One half of a drone's main gearbox housing, the engine side; 30 a year.

Datum: the joint face, on the lowest shaft's axis. y is up, z away from the joint.

- Three shafts at y 0, 135 and 270. Gears are 141 mm across and reach z 13.
- Roller bearing outer rings, 52 × 15 mm, lie at z 17 to 32, with a 0.5 mm shim behind.
- The lowest and top shafts pass out through 52 × 7 mm lip seals from z 36. The middle one stays inside.
- The other half has ten M6 threads round the rim and two 8 mm dowels, at (−52, 67.5) and (52, 202.5).
- The engine's bell housing centres on a 64 mm boss round the top shaft and bolts at z 38 with four M8 on a 116 mm circle.
- M12 × 1.5 oil ports: return at (0, −56), jets at (34, 192) and (−34, 78).
- Worst bearing load: 5 kN, at the middle shaft. Oil runs at about 80 °C.

Thirty a year doesn't pay for casting tools, so I mill the half from 6061-T6 plate, 44 mm deep. All three bearing seats are bored in one set-up, which keeps the 135 mm centres true.

The outline follows the gears. Pockets of 74 mm radius leave 3.5 mm round the teeth, inside a 5 mm wall, and a floor at z 15 leaves 2 mm beside them. The plate behind is 5 mm thick. Only the bosses are taller: 44 mm at the shafts, 38 mm at the bell's threads and 28 mm at the oil ports.

Bearing seats are 51.96 mm. Aluminium grows away from a steel ring by about 0.034 mm over 60 K, so the 0.04 mm of grip just lasts to working heat. At 5 kN the seat presses with 5,000 / (52 × 15) = 6.4 MPa.

The middle boss is left closed, which saves a seal. The dowel holes are 8.03 mm, so this half slides onto pins fixed in the other.

CAD program (build123d, mm):

```python
"""Rear case."""

import math
from build123d import *

GEAR_CENTRES = 135
SLIP = 0.04
PRESS = 0.02
PIN_FIT = 7.97
PIN_SLIP = 8.03
LOW = (Align.CENTER, Align.CENTER, Align.MIN)
COARSE = {3: 0.5, 4: 0.7, 5: 0.8, 6: 1.0, 8: 1.25, 10: 1.5, 12: 1.75, 16: 2.0}
CLEARANCE = {3: 3.4, 4: 4.5, 5: 5.5, 6: 6.6, 8: 9, 10: 11, 16: 17}


def sin(degrees):
    return math.sin(math.radians(degrees))


def cos(degrees):
    return math.cos(math.radians(degrees))


def polar(r, angle):
    return (r * cos(angle), r * sin(angle))


def pattern(d, count, start=0):
    return [polar(d / 2, start + 360 * k / count) for k in range(count)]


def facing(origin, normal, x=None):
    return Plane(origin, x_dir=x, z_dir=normal).location


def blend(sketch, r, near=math.inf):
    """Rounds the sharp corners of the sketch in hand that lie so near its origin."""
    edges = sketch.edges()
    ways = lambda v: [e.tangent_at(t) for e in edges for t in (0, 1) if (e.position_at(t) - Vector(v)).length < 1e-5]
    fillet([v for v in sketch.vertices() if Vector(v).length < near and len(w := ways(v)) == 2 and abs(w[0].dot(w[1])) < 0.999], r)


class Holes:
    """Equal holes from the given mouths along one way. kind: drill, blind, ream, dowel (blind), bore, pocket, tap (blind) or tap through."""

    def __init__(self, mouths, way, d, depth, kind="drill", pitch=None):
        self.mouths, self.way, self.d, self.depth, self.kind = [Vector(m) for m in mouths], Vector(way).normalized(), d, depth, kind
        self.pitch = pitch or COARSE.get(d)
        self.core = round(d - self.pitch + 0.01, 1) if "tap" in kind else d

    def solids(self, d, depth):
        return [Solid.make_cylinder(d / 2, depth + 0.5, Plane(m - self.way * 0.5, z_dir=self.way)) for m in self.mouths]

    def cut(self):
        add(self.solids(self.d, self.depth), mode=Mode.SUBTRACT)
        if self.kind == "tap":
            add(self.solids(self.core, self.depth + 3 * self.pitch), mode=Mode.SUBTRACT)
        if self.kind == "dowel":
            add(self.solids(self.d - 0.2, self.depth + 1), mode=Mode.SUBTRACT)

    def heads(self, above=0):
        """Places for screws whose heads bear so far above the mouths."""
        return [facing(m - self.way * above, -self.way) for m in self.mouths]

    def threads(self):
        return [{"male": False, "d": self.d, "pitch": self.pitch, "from": m, "to": m + self.way * self.depth} for m in self.mouths]


def down(spots, z, d, depth, kind="drill", pitch=None):
    return Holes([(x, y, z) for x, y in spots], (0, 0, -1), d, depth, kind, pitch)


def up(spots, z, d, depth, kind="drill", pitch=None):
    return Holes([(x, y, z) for x, y in spots], (0, 0, 1), d, depth, kind, pitch)


def cut(*sets):
    for holes in sets:
        holes.cut()


def circles(spots, d, mode=Mode.SUBTRACT):
    with Locations(*spots):
        Circle(d / 2, mode=mode)


CENTRE_X = 400  # less MAIN_X, it gives the half's full depth of 44
BEARING_D = 52
BEARING_SEAT = BEARING_D - 2 * PRESS
SHOULDER_BORE = 45
SHIM = 0.5  # the DIN 988 ring behind each bearing, chosen from 0.1 to 1 to set its shaft's float
SEAL_AT = 4
MAIN_END = 32
MAIN_X = CENTRE_X - 44
PORT = 12  # M12 x 1.5 for plugs, breathers and banjos


def ports(mouths, way, depth):
    return Holes(mouths, way, PORT, depth, "tap through", 1.5)


CASE_H, CASE_FLOOR, CASE_BACK, CASE_R = CENTRE_X - MAIN_X, 15, 20, 79
GEAR_AXES = [(0, k * GEAR_CENTRES) for k in range(3)]
ENGINE_Y = GEAR_AXES[2][1]
CASE_LUGS = [(s * (CASE_R + 4), y) for s in (1, -1) for _, y in GEAR_AXES] + [(x, y + ENGINE_Y * (y > 0)) for x, y in (polar(CASE_R + 4, a) for a in (60, 120, 240, 300))]
CASE_PADS = [(s * 52, k * GEAR_CENTRES) for s in (1, -1) for k in (0.5, 1.5)]
CASE_PORT_H, BELL_PAD_H = 28, 38
CASE_PORTS = {True: [(0, ENGINE_Y + 56), (41, ENGINE_Y + 28)], False: [(0, -56), *((s * 34, GEAR_CENTRES + s * 57) for s in (1, -1))]}
BELL_BOLTS = pattern(116, 4, 45)
BOSS_D = 64


def case_holes(front):
    """By name; the rear half is turned over, so its dowels change sides."""
    opened = GEAR_AXES[:1] if front else GEAR_AXES[::2]
    return {
        "joint": up(CASE_LUGS, 0, 6, 13, "tap") if front else up(CASE_LUGS, 0, CLEARANCE[6], CASE_BACK),
        "dowels": up([(x if front else -x, y) for x, y in CASE_PADS[::3]], 0, PIN_FIT if front else PIN_SLIP, 9, "dowel"),
        "bearings": up(GEAR_AXES, CASE_FLOOR, BEARING_SEAT, MAIN_END + SHIM - CASE_FLOOR, "bore"),
        "shoulders": up(GEAR_AXES, MAIN_END + SHIM, SHOULDER_BORE, SEAL_AT - SHIM, "pocket"),
        "seals": down(opened, CASE_H, BEARING_SEAT, CASE_H - MAIN_END - SEAL_AT, "bore"),
        "mount": down(CASE_PADS, CASE_H, 8, 16, "tap") if front else down([(x, ENGINE_Y + y) for x, y in BELL_BOLTS], BELL_PAD_H, 8, 16, "tap"),
        "ports": ports([(x, y, CASE_PORT_H) for x, y in CASE_PORTS[front]], (0, 0, -1), CASE_PORT_H - CASE_FLOOR)}


front = False

holes = case_holes(front)
with BuildPart() as half:
    with BuildSketch() as outline:
        circles(GEAR_AXES, 2 * CASE_R, Mode.ADD)
        circles(CASE_LUGS, 14, Mode.ADD)
        circles(CASE_PADS, 26, Mode.ADD)
        blend(outline, 6)
    extrude(amount=CASE_BACK)
    for spots, d, top in ((GEAR_AXES, BOSS_D - SLIP, CASE_H), (CASE_PORTS[front], 22, CASE_PORT_H), ([tuple(m)[:2] for m in holes["mount"].mouths], 20, holes["mount"].mouths[0].Z)):
        with Locations(*spots):
            Cylinder(d / 2, top, align=LOW)
    with Locations(*GEAR_AXES):
        Cylinder(CASE_R - 5, CASE_FLOOR, align=LOW, mode=Mode.SUBTRACT)
    cut(*holes.values())
    chamfer([e for e in half.edges().filter_by(GeomType.CIRCLE) if abs(e.radius - BEARING_SEAT / 2) < 0.01 and round(e.center().Z) in (CASE_FLOOR, CASE_H)], 0.5)

result = half.part
```
